Two of these, one on each side, hold a 230 g drone battery in its bay; finger and thumb squeeze them to lift it out. Heights are from the underside of the body's catch, depths from the battery's midplane.

The catch is 12 mm wide with its face at depth 18.1. Under it the body's wall is hollowed to depth 18.9, 12.7 mm wide. The latch is to be fixed inside the battery lid's wall, at depth 18.7, between two ribs 16.5 mm apart that start 23.5 up; to get there it passes under an inner wall of the lid, whose edge is 26.8 up. The lid has a window 18.6 x 4.2 mm, centred 16 up, in an outer surface at depth 20.1. Behind the latch the battery's tub has its wall at depth 16 at the top, leaning to 15.6 at the bottom. The bay's floor is 6 below the catch.

It must click in by itself when the battery is pushed down, release under a light squeeze, and hold 25 N upward in a tumble. Volume: 40,000 a year.

A single moulded leaf does the work of lever, spring and hook. PC-ABS bends the small amount needed and can be welded into a lid of the same family.

The leaf is 18 mm wide and 1.15 thick and hangs from a pad 16 mm wide that fits between the lid's ribs. The finger bar, 17.8 x 3.4, stands 0.8 mm out of the lid, 7.5 below the pad. The hook is 24 below it, so a small bend at the top moves the hook far enough. It overlaps the catch by 0.7 mm, and about 6 N on the bar frees it: 6 x 7.5 = 45 N mm on an 18 x 1.15 section, 11 MPa. The tub's wall stops the leaf soon after, which limits how far a hard squeeze bends it.

Under the hook a 30-degree slope pushes the leaf aside as the battery goes in. The hook rests 0.3 mm under the catch, so it clicks home. The 25 N pull acts 1 mm outside the leaf's middle and tends to bend it inward, so friction on the hook's flat top must hold it; that is to be tested.

The part in CadQuery (millimetres):

```python
"""Pack latch."""

import math
import cadquery as cq

DRAFT = math.tan(math.radians(0.7))
HULL_HALF = 20.4
FRONT_SEAM, REAR_SEAM = 48.5, 14
FRONT_END, REAR_START = 73.5, 146  # along the body, where its widest line starts and ends its fall
BAY_RIM = 61.6
LID_WALL = 1.2
LATCH_X = 127
LATCH_W = 18
LATCH_ROOT = 58.5
LATCH_TIP = 31.6
LATCH_Y = 16.85
LATCH_T = 1.15
BAR_Z, BAR_H, BAR_Y = 51, 3.4, 20.9
CATCH_Z = 35
CATCH_W = 12
HOOK_Y = 18.8
HOOK_PLAY = 0.3


def oblong(y, z0, z1, width, radius):
    """A rounded rectangle at depth y, from z0 to z1, about x = 0."""
    return (
        cq.Workplane("ZX", origin=(0, y, 0))
        .center((z0 + z1) / 2, 0)
        .rect(z1 - z0 - 2 * radius, width - 2 * radius)
        .offset2D(radius)
        .val()
    )


def stepped(*sections):
    """Feature: straight walls lofted through sections."""
    return cq.Workplane(obj=cq.Solid.makeLoft(list(sections), True))


def parting(x):
    """Height of the hull's widest line at x along the body; it falls toward the tail."""
    return FRONT_SEAM + (x - FRONT_END) * (REAR_SEAM - FRONT_SEAM) / (REAR_START - FRONT_END)


def flank(x, z):
    """The hull's half width above its widest line."""
    return HULL_HALF - DRAFT * (z - parting(x))


def make_pack_latch():
    """A leaf with finger bar and hook, on the +y side, about x = 0. Its root is welded inside the lid. y is the depth, and z = 35 is the underside of the body's catch."""
    outer, root, hook = LATCH_Y + LATCH_T, flank(LATCH_X, LATCH_ROOT + 2) - LID_WALL, CATCH_Z - HOOK_PLAY

    leaf = stepped(
        oblong(LATCH_Y, LATCH_TIP, BAY_RIM, LATCH_W, 1),
        oblong(LATCH_Y + 0.45, LATCH_TIP + 0.01, BAY_RIM - 0.01, LATCH_W - 0.02, 0.99),
        oblong(outer, LATCH_TIP + 1.2, BAY_RIM - 0.02, LATCH_W - 0.04, 0.98),
    )

    weld = (
        cq.Workplane("ZX", origin=(0, outer, 0))
        .center(LATCH_ROOT + 2.7 / 2, 0)
        .rect(2.7, LATCH_W - 2)
        .extrude(root - outer, taper=math.degrees(math.atan(DRAFT)))
    )

    low, high, length = BAR_Z - BAR_H / 2, BAR_Z + BAR_H / 2, LATCH_W - 0.2
    bar = stepped(
        oblong(outer, low, high, length, 0.8),
        oblong(BAR_Y - 0.5, low + 0.05, high - 0.05, length - 0.1, 0.75),
        oblong(BAR_Y, low + 0.5, high - 0.5, length - 1, 0.3),
    )

    catch = (
        cq.Workplane("YZ")
        .polyline([(outer, hook), (HOOK_Y, hook), (HOOK_Y, hook - 0.5), (outer, LATCH_TIP + 1.2)])
        .close()
        .extrude(CATCH_W / 2 - 0.5, both=True)
    )

    return leaf.union(weld).union(bar).union(catch)


result = make_pack_latch()
```
